- Connects a neon lamp to the upper cap of a fuse link: about 1 mA, up to 500 V.
- Datum: the carrier's hinge; "up" runs along the link, "back" is square to it.
- Cap: its front is 5.35 back, from 24 to 36 up. The link has 0.25 of play each way and slides past endwise.
- Between lamp and link stands a plastic wall from 3 to 4 back, its top at 40 up. A lid lies at 40.5.
- On the link's side is a groove 5 wide, from 17.5 up. Its bottom is 4 back at the top and 4.2 back at 19 up.
- The lamp's Ø0.5 lead is soldered on just below 36.5 up, on the lamp's side.
- Fitted from above. 150,000 a year.

The wall between lamp and link is the natural support, so the contact is a strip that hangs over it. It is stamped and bent from 0.2 mm phosphor bronze, 3.4 mm wide, and tinned for soldering. The lid, 0.05 mm above, keeps it down.

On the link's side the strip is a shallow bow. Its upper end hangs on the wall and its lower tip stands on the groove's bottom at 19 up. A link sliding past in either direction meets a slope and can't catch an end.

The bow's crest is at 28 up, well inside the cap, and reaches 0.6 mm into the link's place, well over the 0.25 mm of play. As a beam on two supports it gives about 1.3 N/mm, or 0.8 N on a centred link, ample for 1 mA. That link flattens the bow by 7°. With a reach of 0.3 mm and the link fully back, only 0.05 mm and 0.07 N would be left; the spread of a bent strip can use that up, and the lamp then stays dark over a blown link. The 0.6 mm leaves 0.35 mm, or 0.45 N, with the link fully back. With it fully forward, 0.85 mm stresses the strip to about 250 MPa, which spring-hard bronze bears. On the lamp's side a short tab takes the lead.

The model, in build123d:

```python
"""Upper lamp contact. A bow that hangs on the lamp chamber's wall and stands on the floor of its groove"""

from build123d import *

SIDE = Plane((0, 0, 0), x_dir=(0, -1, 0), z_dir=(-1, 0, 0))
LEFT, RIGHT = -1, 1
FUSE_D = 14.3
FUSE_AXIS = -12.5
FUSE_FRONT = FUSE_AXIS + FUSE_D / 2
BOX_TOP = 42
LID_T = 1.5
LID_SEAT = BOX_TOP - LID_T
LEAF_T = 0.2
LEAF_R = 0.4
LEAF_W = 3.4
UPPER_TAB = 36.5
LEAF_TOP = LID_SEAT - 0.15
# The crest's face reaches 0.6 into the link's place, so that it still presses when the link lies 0.25 back
UPPER_LEAF = [(0.5, UPPER_TAB), (-2.8, UPPER_TAB), (-2.8, LEAF_TOP), (-4.15, LEAF_TOP), (FUSE_FRONT - 0.5, 28), (-4.3, 19)]


def shape(*points):
    """A polygon with its corners rounded."""
    with BuildSketch() as s:
        Polygon(*[p[:2] for p in points], align=None)
        for p in points:
            if len(p) == 3:
                fillet(s.vertices().sort_by_distance((*p[:2], 0))[0], p[2])
    return s.sketch


def strip(line, t, r):
    """The edge of a strip that is bent along its middle line, with the inner radius r."""
    points = [Vector(p) for p in line]
    ways = [(b - a).normalized() for a, b in zip(points, points[1:])]
    sides = {LEFT: [], RIGHT: []}
    for p, a, b in zip(points, ways[:1] + ways, ways + ways[-1:]):
        mitre, turn = Vector(0, 0, 1).cross(a + b) / (1 + a.dot(b)), a.cross(b).Z
        for side, row in sides.items():
            q = p + mitre * side * t / 2
            row.append((q.X, q.Y, r if turn * side > 0 else r + t) if abs(turn) > 1e-6 else (q.X, q.Y))
    return shape(*sides[LEFT], *sides[RIGHT][::-1])


with BuildPart() as p:
    with BuildSketch(SIDE):
        add(strip(UPPER_LEAF, LEAF_T, LEAF_R))
    extrude(amount=LEAF_W / 2, both=True)

result = p.part
```
